The zoom lens of a drone camera looks out through a round opening in the front bezel. This part links the two and holds the window. Depths are from the bezel's rear face, negative toward the lens.

1. The bezel has a recess 40.2 mm across and 1 mm deep in its rear face, open to the front at 38.1 mm.
2. The lens's front face lies at -6 mm and is 30 mm across.
3. The window is domed glass, 23 mm in diameter with a 1 mm brim. Its brim must lie between -5.6 and -4.6 mm, and it is fitted from behind.
4. A foam ring, 25.2 mm inside and 29.2 mm outside, seals against the lens. It is 1.5 mm thick and should be squeezed to 1 mm.
5. An infrared lamp shines 26 mm to the side, and the sun may stand just outside the picture. Neither may cause glare.
6. Production: 1,200 a year.

Every interface is round and on one axis, so the hood is a single turned piece of 6061. It is anodised dark, since bare metal round a window would shine into the picture.

A 40 mm rim, 1 mm thick, is bonded in the bezel's recess. From there the inside narrows as a cone and then in three small steps. The steps break up light that comes in from the side, where a smooth cone would pass it on toward the glass.

The window lies in a 23.1 mm seat against a shoulder, which leaves 21.1 mm clear. Behind it the foam has its own face at -5 mm, which gives the 1 mm squeeze to the lens at -6. A thin lip, 25 mm across, centres the foam and ends 0.4 mm short of the lens, so only foam touches it.

The model, in FreeCAD:

```python
"""Lens hood. A cone and a flight of baffles, behind which the main window is bonded."""

import FreeCAD as App
import Part
from FreeCAD import Vector

NOSE_Y = -37.2
BEZEL_T = 2.2
LENS_D = 38.5
HOOD_D = 40
HOOD_L = 5.6
GLASS_D = 23
GLASS_T = 1
FOAM_FITTED = 1
LENS_GASKET = (25.2, 29.2)
ZOOM_FRONT = -29


def section(*points):
    """A closed outline through the points."""
    corners = [Vector(x, 0, z) for x, z in points]
    return Part.Face(Part.makePolygon(corners + corners[:1]))


GASKET_SEAT = NOSE_Y + BEZEL_T - ZOOM_FRONT + FOAM_FITTED

rim, seat, neck, lip = HOOD_D / 2, GLASS_D / 2 + 0.05, GLASS_D / 2 + 3.1, LENS_GASKET[0] / 2 - 0.1
baffles = [p for k in range(3) for p in ((14.2 - 1.2 * k, -1.6 - 0.8 * k), (14.2 - 1.2 * k, -2.2 - 0.8 * k))]
hood = section((LENS_D / 2 - 0.2, GLASS_T), (15, -1.6), *baffles, (seat - 1, -4), (seat - 1, GLASS_T - HOOD_L), (seat, GLASS_T - HOOD_L), (seat, -HOOD_L),
               (lip, -HOOD_L), (lip, GASKET_SEAT), (neck, GASKET_SEAT), (neck, -3.2), (rim - 2, -1.2), (rim - 2, 0), (rim, 0), (rim, GLASS_T)
               ).revolve(Vector(0, 0, 0), Vector(0, 0, 1), 360)

result = hood
Part.show(result)
```
